- Backs up the foam safety bumper on a driverless sweeper's tail and leads its push into the steel deck.
- Datum: the line where the tail panel's inner face meets the deck's top, at mid-width. From there the panel leans forward by 7.5° as it rises.
- Bumper: two M16 studs through the panel, 230 mm either side of the middle and 30 up the slope. Their nuts go on from inside.
- The panel's own M6 screws: at the middle and 300 either side, 28 up the slope.
- Load: 1 kN forward, shared by the studs.
- Room: 790 mm wide and 190 forward of the datum.
- Wet, dirty surroundings. 150 a year.

One folded angle does the job: a foot on the deck and an upstand lying against the panel. It is laser-cut from 4 mm S235 and bent once, at 7.5° off square, so panel and bumper seat flat.

Each stud brings 500 N at 30 mm, or 15 N m. Counting only 100 mm of width around it, the bend sees 15,000 / (100 × 4² / 6) = 56 MPa.

The length of 720 mm takes in the outer screws with 60 mm to spare. The upstand is 55 high, which leaves 16 mm of steel above the 17 mm stud holes. The 92 mm foot gives long welds to the deck. The screw holes are 8 mm, with nuts welded behind them. Bare S235 would rust here, so the ledge is powder coated together with the deck after welding, with the nuts' threads masked.

The part in OpenSCAD (millimetres):

```openscad
// Bumper ledge.

$fn = 96;

TAIL_LEAN = 7.5;
EDGE_Z = 515;
EDGE_STUD_Y = 230;
EDGE_LEDGE_T = 4;
STUD_HOLE = 16.5;
DECK_Z = 480;
DECK_T = 5;
TOP = DECK_Z + DECK_T;

TAIL_SCREW_Y = [-300, 0, 300];
LEDGE_HOLE = 28;

high = 55;
depth = 92;
width = 720;
t = EDGE_LEDGE_T;
stud_height = (EDGE_Z - TOP) / cos(TAIL_LEAN);

// Points of an arc about c, from angle a to angle b.
function arc(c, r, a, b, steps = 24) =
    [for (i = [0:steps]) let (w = a + (b - a) * i / steps) c + r * [cos(w), sin(w)]];

// Section of the bent sheet, with an inside radius of t.
module section() {
    outer_r = 2 * t;
    bend = [outer_r * cos(TAIL_LEAN) / (1 - sin(TAIL_LEAN)), outer_r];
    tip = high * [sin(TAIL_LEAN), cos(TAIL_LEAN)];
    polygon(concat(
        [tip],
        arc(bend, outer_r, 180 - TAIL_LEAN, 270),
        [[depth, 0], [depth, t]],
        arc(bend, t, 270, 180 - TAIL_LEAN),
        [tip + t * [cos(TAIL_LEAN), -sin(TAIL_LEAN)]]
    ));
}

// Holes square to the leaning flange, at a height measured along it.
module holes(d, ys, height) {
    rotate([0, TAIL_LEAN, 0])
        for (y = ys)
            translate([0, y, height])
                rotate([0, 90, 0])
                    cylinder(h = 20, d = d, center = true);
}

difference() {
    rotate([90, 0, 0])
        linear_extrude(height = width, center = true)
            section();
    holes(8, TAIL_SCREW_Y, LEDGE_HOLE);
    holes(STUD_HOLE + 0.5, [-EDGE_STUD_Y, EDGE_STUD_Y], stud_height);
}
```
